Between the motor and the gears of our wheel drive sits a plate that locates everything. Heights are from the motor's face, positions from its axis, x toward the output.

The motor has a boss 7 across and 1.5 high, a 6.4 mm pinion that must pass through, and M3 threads 17 apart on a line at 58°. Two 3 mm dowels stand on the plate: one at (−1.32, 8.65), top at 22, its gear starting at 3.5; one at (−5.86, −1.09), top at 18, its gear starting at 6.6. The output shaft's tail bush is at (7, 0): body 5.5 x 5, flange 7 x 1 seated at 5.5.

The cup above has a 35.6 bore, 37.2 outside, and its rim lands at 1.6. Its three M2 screws come down on a 30 mm circle at 50°, 170° and 290° and end at 2.1. Its own posts hold the dowels' upper ends in 3.03 sockets, the longer one's from 19.8 up and the shorter one's from 13.8.

At stall the longer dowel takes 142 N, 17 mm up. The bush takes 190 N from the wheel. 12,000 a year.

Everything here is a position, so the plate is die-cast in zinc close to shape, and its spigot, posts and seats are then cut in one set-up.

The plate is 3 mm thick: a 1.6 lip that the cup's rim lands on, and a 35.57 spigot that centres it with 0.03 of play. A 7.03 hole takes the motor's boss and lets the pinion through. Two countersunk holes keep the motor screws' heads out of the gears' way.

The gears start at different levels, so each dowel has its own faced post, 0.5 and 3.6 high. The dowels are pressed into seats reamed 2.98 right through, which gives them about 3 and 6 mm of grip. Alone, 3 mm would be too little for 142 N at 17 mm, but the cup holds that dowel's top from 19.8 up. By the lever between cup and post, the plate is left with about 142 x 2.8 / 16.3 = 24 N of it.

The tail bush has a thicker post, 7.6 across, topped at 5.5, so that its whole 5 mm body is held.

Three more posts, 3 mm high, carry the M2 threads. In the plate alone the screws would find 0.9 mm of thread, and with the posts they find 3.9.

The part in OpenSCAD (millimetres):

```openscad
// Gearbox base. z = 0 is the gearbox's front face, so the motor's face is at z = -24; the gears are on the +z side.

$fn = 96;
eps = 0.01;

M3_CLEAR = 3.4;
GEARBOX_D = 37.2;
GEARBOX_LENGTH = 24;
BOSS_DRAFT = 3;
OFFSET = 7;
TIE_CIRCLE = 30;
TIE_ANGLES = [50, 170, 290];
BASE_THICK = 3;
BASE_LIP = 1.6;
REGISTER_D = 35.6;
TIE_POST_D = 3.8;
TIE_POST_HEIGHT = 3;
PIN_POST_D = 4.8;
TAIL_POST_D = 7.6;
TAIL_POST_HEIGHT = 2.5;
MOTOR_SCREW_SPAN = 17;
MOTOR_SCREW_ANGLES = [58, 238];
TAIL_BUSH_OD = 5.5;
MODULE = 0.5;
MOTOR_TEETH = 10;
PINION_TEETH = 12;
OUTPUT_TEETH = 36;
FIRST_WHEEL_TEETH = 25;
SECOND_WHEEL_TEETH = 31;
FIRST_WHEEL_WIDTH = 2.2;
GEAR_PIN_D = 3;
PIN_PRESS = 0.02;
SHORT_PIN_BEARING = 245;
LEVEL_GAP = 0.9;  // wheel to wheel
END_GAP = 0.5;    // to the casting
RUNNING_PLAY = 0.03;
LEAD_IN = 0.3;
MOTOR_BOSS_D = 7;

function polar(radius, angle) = radius * [cos(angle), sin(angle)];
function centre_distance(teeth, mate) = MODULE * (teeth + mate) / 2;

TIE_POINTS = [for (angle = TIE_ANGLES) polar(TIE_CIRCLE / 2, angle)];
MOTOR_SCREW_POINTS = [for (angle = MOTOR_SCREW_ANGLES) polar(MOTOR_SCREW_SPAN / 2, angle)];
OUTPUT_AT = [OFFSET, 0];
FIRST_STAGE = centre_distance(MOTOR_TEETH, FIRST_WHEEL_TEETH);
LAST_STAGE = centre_distance(PINION_TEETH, OUTPUT_TEETH);
LONG_PIN_AT = polar(FIRST_STAGE, acos((pow(FIRST_STAGE, 2) + pow(OFFSET, 2) - pow(LAST_STAGE, 2)) / (2 * FIRST_STAGE * OFFSET)));
SHORT_PIN_AT = LONG_PIN_AT + polar(centre_distance(PINION_TEETH, SECOND_WHEEL_TEETH), SHORT_PIN_BEARING);
BASE_TOP = BASE_THICK - GEARBOX_LENGTH;
FIRST_GEAR_Z = BASE_TOP + END_GAP;
SECOND_GEAR_Z = FIRST_GEAR_Z + FIRST_WHEEL_WIDTH + LEVEL_GAP;
TAIL_SEAT_Z = BASE_TOP + TAIL_POST_HEIGHT;

// point, top, post diameter, seat diameter
BASE_POSTS = [
    [LONG_PIN_AT, FIRST_GEAR_Z, PIN_POST_D, GEAR_PIN_D - PIN_PRESS],
    [SHORT_PIN_AT, SECOND_GEAR_Z, PIN_POST_D, GEAR_PIN_D - PIN_PRESS],
    [OUTPUT_AT, TAIL_SEAT_Z, TAIL_POST_D, TAIL_BUSH_OD]
];

// Plate with its lip and chamfered spigot.
module plate() {
    register_r = (REGISTER_D - RUNNING_PLAY) / 2;
    translate([0, 0, -GEARBOX_LENGTH])
        rotate_extrude()
            polygon([
                [0, 0],
                [GEARBOX_D / 2, 0],
                [GEARBOX_D / 2, BASE_LIP],
                [register_r, BASE_LIP],
                [register_r, BASE_THICK - LEAD_IN],
                [register_r - LEAD_IN, BASE_THICK],
                [0, BASE_THICK]
            ]);
}

// Drafted post on the plate; the diameter is at its top.
module post(point, top, diameter) {
    height = top - BASE_TOP + eps;
    translate([point.x, point.y, BASE_TOP - eps])
        cylinder(h = height, r1 = diameter / 2 + height * tan(BOSS_DRAFT), r2 = diameter / 2);
}

// Through hole with a 90 degree countersink at height top.
module countersunk_hole(point, top, radius, sink_radius) {
    translate([point.x, point.y, top])
        rotate_extrude()
            polygon([
                [0, -GEARBOX_LENGTH - top - eps],
                [radius, -GEARBOX_LENGTH - top - eps],
                [radius, radius - sink_radius],
                [sink_radius + eps, eps],
                [0, eps]
            ]);
}

module through_hole(diameter) {
    translate([0, 0, -GEARBOX_LENGTH - eps])
        cylinder(h = GEARBOX_LENGTH, d = diameter);
}

difference() {
    union() {
        plate();
        for (p = BASE_POSTS)
            post(p[0], p[1], p[2]);
        for (point = TIE_POINTS)
            post(point, BASE_TOP + TIE_POST_HEIGHT, TIE_POST_D);
    }
    for (point = MOTOR_SCREW_POINTS)
        countersunk_hole(point, BASE_TOP, M3_CLEAR / 2, 6.72 / 2);  // ISO 10642, M3
    for (p = BASE_POSTS)
        countersunk_hole(p[0], p[1], p[3] / 2, p[3] / 2 + LEAD_IN);
    for (point = TIE_POINTS)
        translate(point)
            through_hole(2);
    through_hole(MOTOR_BOSS_D + RUNNING_PLAY);
}
```
